This part lets a finger move one endless type band in a hand stamp. There are eleven in a stamp, 110,000 a year.

It turns on a fixed 6.8 mm axle, the datum. Each wheel may take 9.97 mm of the axle, including play, and must keep its 7.6 mm wide band from touching the next one.

The band's blocks have flat backs that must lie 18.2 mm from the axis, one every 40°. Each has a cross rib 1.1 mm high, with a 1 mm crest and 1.5 mm side radii. Between blocks the band bends round a 2.25 mm radius. On the flats, its inked type reaches 24.1 mm from the axis, and the finger must stay 4 mm outside that. A fixed screw head sits 30.5 mm above the axis.

Expect up to 8 N at the finger and two band strands pulling 4 N each. Keep it light; the ink is water-based.

One acetal moulding combines finger disc and drum, so the torque needs no key. Acetal slides well on steel, and a mould suits 110,000 a year.

The disc is 58.5 mm across: 5.1 mm outside the type and 1.25 mm below the screw head. It is 2 mm thick, parts neighbouring bands and has 72 small notches for grip.

The drum is 7.9 mm long, with nine flats. A flute in each flat is 0.1 mm larger than the rib all round, so the drum drives the band like a sprocket.

Pockets core out the drum, leaving a 1.6 mm wall, a hub and nine 1.2 mm spokes. Draft lets the mould release, but it opens the bore from 7 to 7.17 mm, so the wheel can tilt slightly. The corner between drum and disc stays sharp: the band runs 0.2 mm from the disc and would climb a fillet.

CAD program (FreeCAD, mm):

```python
"""Wheel."""

import FreeCAD as App
import Part
from FreeCAD import Vector
from math import acos, asin, cos, degrees, radians, sin, sqrt, tan

CHAR_PITCH = 13.2
RIB_H, RIB_R, RIB_CREST = 1.1, 1.5, 1  # a cross rib behind each block meshes with the drum and clicks into the bridge, a steel channel that backs the band where it prints
WHEEL_D, WHEEL_W, DISC_T, TEETH, NOTCH_D = 58.5, 9.9, 2, 72, 1.6
FLATS, FLUTE_R, FLUTE_EDGE = 9, RIB_R + 0.1, 0.3  # the drum has a flat for each block and a flute for its rib
DRUM_WALL, HUB_D, SPOKE_T = 1.6, 10.5, 1.2
POCKET_R, ROOT_R, DRAFT = 1, 0.6, 0.5
BORE = 7
BRIDGE_T = 1.5
BRIDGE_R = 0.75
CORNER_R = BRIDGE_R + BRIDGE_T
STEP = 360 / FLATS  # degrees of a wheel from one character to the next
CORNERS_R = (CHAR_PITCH - CORNER_R * radians(STEP)) / 2 / sin(radians(STEP / 2))  # to the centres of the drum's corners
DRUM_R = CORNERS_R * cos(radians(STEP / 2)) + CORNER_R  # to its flats
FLUTES_R = DRUM_R + RIB_R - RIB_H  # to the centres of its flutes

ORIGIN, AXIS = Vector(0, 0, 0), Vector(0, 0, 1)


def polar(r, angle):
    """Point at r from the axis, angle in degrees."""
    return Vector(r * cos(radians(angle)), r * sin(radians(angle)), 0)


def outline(arcs, inset, z):
    """Closed counterclockwise wire of tangent arcs and the lines between them, drawn in by inset.

    Each arc has a centre, a radius (negative if hollow) and the angles of its outward normal at both ends.
    """
    points = [
        [c + polar(r - inset, angle) + Vector(0, 0, z) for angle in (a, (a + b) / 2, b)]
        for c, r, a, b in arcs
    ]
    edges = []
    for arc, following in zip(points, points[1:] + points[:1]):
        edges.append(Part.Arc(*arc).toShape())
        if arc[2].distanceToPoint(following[0]) > 1e-6:
            edges.append(Part.LineSegment(arc[2], following[0]).toShape())
    return Part.Wire(edges)


def drafted(arcs, bottom_inset, top_inset):
    """Solid from the disc to the top of the wheel."""
    bottom = outline(arcs, bottom_inset, DISC_T)
    top = outline(arcs, top_inset, WHEEL_W)
    return Part.makeLoft([bottom, top], True, True)


# toothed disc
disc = Part.makeCylinder(WHEEL_D / 2, DISC_T)
notch = Part.makeCylinder(NOTCH_D / 2, DISC_T, Vector(WHEEL_D / 2 + NOTCH_D / 8, 0, 0))
disc = disc.cut([notch.rotated(ORIGIN, AXIS, i * 360 / TEETH) for i in range(TEETH)])
wheel = disc.rotated(ORIGIN, AXIS, 180 / TEETH)

# a sprocket for the band
edge_x = DRUM_R - FLUTE_EDGE
edge_y = RIB_CREST / 2 + sqrt((FLUTE_R + FLUTE_EDGE) ** 2 - (FLUTES_R - edge_x) ** 2)
mouth = degrees(acos((FLUTES_R - edge_x) / (FLUTE_R + FLUTE_EDGE)))
flat = [
    (Vector(edge_x, -edge_y, 0), FLUTE_EDGE, 0, mouth),  # the flutes' mouths
    (Vector(FLUTES_R, -RIB_CREST / 2, 0), -FLUTE_R, mouth, 0),
    (Vector(FLUTES_R, RIB_CREST / 2, 0), -FLUTE_R, 0, -mouth),
    (Vector(edge_x, edge_y, 0), FLUTE_EDGE, -mouth, 0),
    (polar(CORNERS_R, STEP / 2), CORNER_R, 0, STEP),
]
drum = []
for i in range(FLATS):
    turn = App.Rotation(AXIS, i * STEP)
    drum += [(turn.multVec(c), r, a + i * STEP, b + i * STEP) for c, r, a, b in flat]
wheel = wheel.fuse(drafted(drum, 0, (WHEEL_W - DISC_T) * tan(radians(DRAFT))))

# cored out between hub and spokes
wall_r = FLUTE_R + DRUM_WALL  # around the flutes
spoke_y = SPOKE_T / 2 + POCKET_R
flat_x = DRUM_R - DRUM_WALL - POCKET_R
reach = wall_r + POCKET_R
at_hub = 180 - degrees(asin(spoke_y / (HUB_D / 2 + POCKET_R)))
at_spoke = degrees(asin((spoke_y - RIB_CREST / 2) / reach))
at_flat = degrees(acos((FLUTES_R - flat_x) / reach))
flute = Vector(FLUTES_R, RIB_CREST / 2, 0)
side = [
    (Vector(sqrt((HUB_D / 2 + POCKET_R) ** 2 - spoke_y ** 2), spoke_y, 0), POCKET_R, -at_hub, -90),
    (flute - polar(reach, -at_spoke), POCKET_R, -90, -at_spoke),
    (flute, -wall_r, -at_spoke, -at_flat),
    (flute - polar(reach, -at_flat), POCKET_R, -at_flat, 0),
]
turn = App.Rotation(AXIS, STEP)
other_side = [
    (turn.multVec(Vector(c.x, -c.y, 0)), r, STEP - b, STEP - a) for c, r, a, b in reversed(side)
]
corner = (polar(flat_x / cos(radians(STEP / 2)), STEP / 2), POCKET_R, 0, STEP)
hub = (ORIGIN, -HUB_D / 2, STEP + at_hub, 360 - at_hub)
pocket = drafted(
    side + [corner] + other_side + [hub], (WHEEL_W - DISC_T) * tan(radians(2 * DRAFT)), 0
)
floor_edges = [e for e in pocket.Edges if e.BoundBox.ZMax < DISC_T + 0.1]
pocket = pocket.makeFillet(ROOT_R, floor_edges)
wheel = wheel.cut([pocket.rotated(ORIGIN, AXIS, i * STEP) for i in range(FLATS)])

wheel = wheel.cut(Part.makeCone(BORE / 2, BORE / 2 + WHEEL_W * tan(radians(DRAFT)), WHEEL_W))

result = wheel
Part.show(result)
```
